Cover the toothed belt that drives a sweeper's brush roller, to keep out fingers, string and grit.

The belt runs on the outside of a flat steel arm. Datum is the roller's axis on the arm's face; u points to the motor, v toward the machine's nose. The roller pulley is 99 mm across its flanges, at u = 0. The motor pulley is 35.3 mm across, at u = 323.4, and shifts up to 4 mm either way to tension the belt. Both stand 30 mm off the arm. The heads of the motor's four M6 screws, 10.5 mm across, lie on the same face, 35 mm from the motor's axis along both u and v, and shift with it. Toward the machine's tail, the arm's edge runs 49.2 mm from the roller's axis. Two M5 threads in the arm are yours, at (75, 58) and (195, −47).

A tyre turns 37 mm from the arm's face. On the rear side, a motor's cable outlet comes within 60 mm of the roller's axis. The arm moves and shakes with the roller. It must come off for belt changes. 200 a year.

The tyre leaves only 7 mm beyond the pulleys, so the cover has to be thin and follow the belt closely. I form it from ABS sheet over a male tool, which is much cheaper than a mould for 200 a year.

It is a shallow cup 34 mm high with a 2.5 mm wall. That leaves 1.5 mm over the pulleys and 3 mm to the tyre. Its outline wraps both pulleys, with radii of 56 and 23.5 mm at the foot. The small end is centred 3 mm beyond the motor's middle position, for the tensioning travel.

The sides lean 3° so that it leaves the tool, and the top edge is rounded to 3.5 mm. The wall is drawn even, but the sheet stretches over the tool, so the sides come out thinner than the top.

The sheet left round the foot is trimmed to a narrow brim, 58 mm from the roller's axis, inside the 60 mm allowed. Beside the motor it passes the nearer screw heads by 0.7 mm, or by 0.3 mm with the motor slid fully in. It widens into two ears at the M5 threads. Their holes are 5.8 mm, to take up the scatter of forming. Two screws free the whole cover once the wheel is off.

Behind the roller the arm ends 49.2 mm from the axis, but the cover's inner wall stands at 53.5 mm. The wall alone would leave a crescent up to 4.3 mm wide and some 60 mm long open to string and grit along the arm's edge. It can't come in to meet the edge, as the pulley's flanges reach 49.5 mm. So I cement a strip of the same sheet inside the foot there. It reaches in to 48 mm and laps the arm by 1.2 mm, or by 0.8 mm if the cover sits 0.4 mm off in its holes.

The strip lies under the belt and the pulley's flanges, the lower of which begins 10 mm off the arm. Its inner edge follows both. To pass the flanges by 0.5 mm and the belt by 0.9 mm, the roller's end of the cover is held 2 mm toward the tail until the cover is 5 mm off the arm, then swung back and pressed home. The wall on the nose side leaves 2.7 mm for this at the roller pulley. At the motor pulley it leaves only 2.0 mm with the motor slid fully out, so that end stays in line. The cover comes off the same way, with the belt in place.

The part in CadQuery (millimetres):

```python
"""Belt guard. x is u, y is -v (toward the machine's tail), and z rises from the arm's face."""

import math
import cadquery as cq

BELT_CENTRES = 323.4
GUARD_BOLTS = [(75, 58), (195, -47)]


def sin(a):
    return math.sin(math.radians(a))


def cos(a):
    return math.cos(math.radians(a))


def belt_loop(r0, r1, centres=BELT_CENTRES):
    """The outline round a circle at the origin and one at the motor's distance along x."""
    a = math.degrees(math.asin((r0 - r1) / centres))
    p, q = (r0 * sin(a), r0 * cos(a)), (centres + r1 * sin(a), r1 * cos(a))
    return (
        cq.Workplane("XY")
        .moveTo(*p)
        .threePointArc((-r0, 0), (p[0], -p[1]))
        .lineTo(q[0], -q[1])
        .threePointArc((centres + r1, 0), q)
        .close()
    )


GUARD_T = 2.5
GUARD_CENTRES = BELT_CENTRES + 3


def guard_body(inset):
    return (
        belt_loop(56 - inset, 23.5 - inset, GUARD_CENTRES)
        .extrude(34 - inset, taper=3)
        .faces(">Z")
        .edges()
        .fillet(3.5 - inset)
    )


def guard_flange():
    """The brim that is left round the formed guard, with its two ears."""
    loop = belt_loop(58, 25, GUARD_CENTRES).extrude(GUARD_T)
    ears = (
        cq.Workplane("XY")
        .pushPoints([(u, -v * 0.9) for u, v in GUARD_BOLTS])
        .slot2D(30, 18, 90)
        .extrude(GUARD_T)
    )
    return (
        loop.union(ears)
        .edges("|Z")
        .filter(
            lambda e: any(abs(e.Center().x - u) < 10 for u, _ in GUARD_BOLTS)
            and e.distance(loop.val()) < 0.01
        )
        .fillet(3.5)
    )


def guard_lip():
    """The strip cemented inside the foot, which laps the arm's edge behind the roller. It passes the belt and the pulley's flanges with the roller's end of the cover held 2 mm toward the tail."""
    lip = belt_loop(55, 22.5, GUARD_CENTRES).extrude(GUARD_T)  # ends within the wall
    room = belt_loop(50, 18.2).extrude(GUARD_T).translate((0, -2, 0))  # room for the flanges and the belt
    strip = cq.Workplane("XY").center(-16, 41).rect(88, 38).extrude(GUARD_T)
    return lip.cut(room).intersect(strip)


bolt_holes = (
    cq.Workplane("XY")
    .pushPoints([(u, -v) for u, v in GUARD_BOLTS])
    .circle(5.8 / 2)
    .extrude(GUARD_T)
)

guard = (
    guard_body(0)
    .union(guard_flange())
    .cut(guard_body(GUARD_T))
    .union(guard_lip())
    .cut(bolt_holes)
)

result = guard
```
